Lower half of the hub that holds two folding blades on a toy drone's rotor. It joins them to the steel shaft for good. Heights in mm from the arm's top, on the rotor axis.

- Shaft: 1.5 across, knurled inside the hub, with a head 2.3 across between 4.7 and 5.3. The gear that drives it is pressed on its lower end.
- Bush flange below: 4 across, top at 2.4. The hub turns on it, with 0.06 of gap at mid float.
- Upper hub: rests at 8.7 on the axis. Its two posts, 2.5 across at ±6, reach down to 6.8. One 1.4 mm screw holds it, with its tip at 5.8.
- Blade roots: 6 wide and 1.8 thick, centred at 8.75, free to swing.
- Each blade pulls outward with 7 N; torque 5 mN m; lift 0.42 N.
- Yearly need: 800,000.

A press fit on so short a shaft could work loose in crashes, so the hub is moulded over the shaft's head. PA6 is tough and slides well on bronze, which lets the stem itself be the bearing face.

The stem is 4.4 across, leaving about 1 mm of plastic round the head, and ends at 2.46, just over the flange. Lift passes from the plastic to the underside of the head, and torque passes through the shaft's knurl.

The plate is an oblong 19.6 x 7.6 and 1.1 thick. Its top at 7.7 leaves 0.15 under the blade roots. Two 2.7 holes take the ends of the posts, so each post is held at both ends, and about 2.4 mm of plate surrounds each hole.

A boss 4.2 across rises to 8.7 and carries the upper hub, so tightening the screw cannot clamp the blades. Its 1.1 pilot hole runs down to the shaft's head and takes 2.9 mm of the screw, its point included.

The model, in build123d:

```python
"""Lower hub. Moulded over the shaft's head and knurl. Its stem runs on the upper bush's flange, and keeps the gear up in mesh."""

import math
from build123d import *

DRAFT = 1
SMALL_PILOT = 1.1
POD_BOSS = (-0.9, 1.5)
SHAFT_D, SHAFT_END_D, SHAFT_ENDS, SHAFT_CHAMFER, SHAFT_HEAD = 1.5, 1.2, (-11.6, 5.3), 0.2, (2.3, 0.6)
UPPER_BUSH = (SHAFT_D, 3, 2.5, 4, 0.9)
END_FLOAT = 0.12
SHAFT_STEP = -5
HUB_LENGTH, HUB_WIDTH, HUB_STEM_D, HUB_BOSS_D, HUB_STEM, HUB_PLATES, HUB_SEAM = 19.6, 7.6, 4.4, 4.2, POD_BOSS[1] + UPPER_BUSH[-1] + END_FLOAT / 2, ((6.6, 7.7), (9.8, 10.9)), 8.7
PIVOT_AT = 6
PIVOT_BORE = 2.7


def tan(angle):
    return math.tan(math.radians(angle))


def post(at, z0, z1, d, draft=DRAFT / 2):
    """A round boss or hole, d across at z0 and narrowing toward z1."""
    plane, height = Plane((*at, z0), z_dir=(0, 0, z1 - z0)), abs(z1 - z0)
    return Solid.make_cone(d / 2, d / 2 - height * tan(draft), height, plane) if draft else Solid.make_cylinder(d / 2, height, plane)


def shaft_profile():
    """Radius and height, from the lower end up to the head."""
    (low, high), (head, thick), end, journal = SHAFT_ENDS, SHAFT_HEAD, SHAFT_END_D / 2, SHAFT_D / 2
    return [(0, low), (end - SHAFT_CHAMFER, low), (end, low + SHAFT_CHAMFER), (end, SHAFT_STEP), (journal, SHAFT_STEP + journal - end), (journal, high - thick - 0.15),
            (journal + 0.15, high - thick), (head / 2 - 0.15, high - thick), (head / 2, high - thick + 0.15), (head / 2, high - 0.15), (head / 2 - 0.15, high), (0, high)]


def make_rotor_shaft():
    """The lower hub is moulded over its head. It goes in from above: the gear's knurl, 1.3 over the crests, passes the 1.54 bore of the upper bush."""
    # Knurled under the gear and inside the hub; it is drawn plain
    with BuildPart() as shaft:
        with BuildSketch(Plane.XZ):
            Polygon(*shaft_profile(), align=None)
        revolve(axis=Axis.Z)
    return shaft.part


PIVOTS = ((PIVOT_AT, 0), (-PIVOT_AT, 0))

bottom, top = HUB_PLATES[0]
with BuildPart() as hub:
    with BuildSketch(Plane.XY.offset(bottom)):
        SlotOverall(HUB_LENGTH, HUB_WIDTH)
        with Locations(*PIVOTS):
            Circle(PIVOT_BORE / 2, mode=Mode.SUBTRACT)
    extrude(amount=top - bottom)
    fillet(hub.faces().sort_by(Axis.Z)[0].outer_wire().edges(), 0.4)
    add([post((0, 0), bottom, HUB_STEM, HUB_STEM_D, DRAFT), post((0, 0), top, HUB_SEAM, HUB_BOSS_D, 0)])
    add([make_rotor_shaft(), post((0, 0), SHAFT_ENDS[1], HUB_SEAM, SMALL_PILOT, 0)], mode=Mode.SUBTRACT)

result = hub.part
```
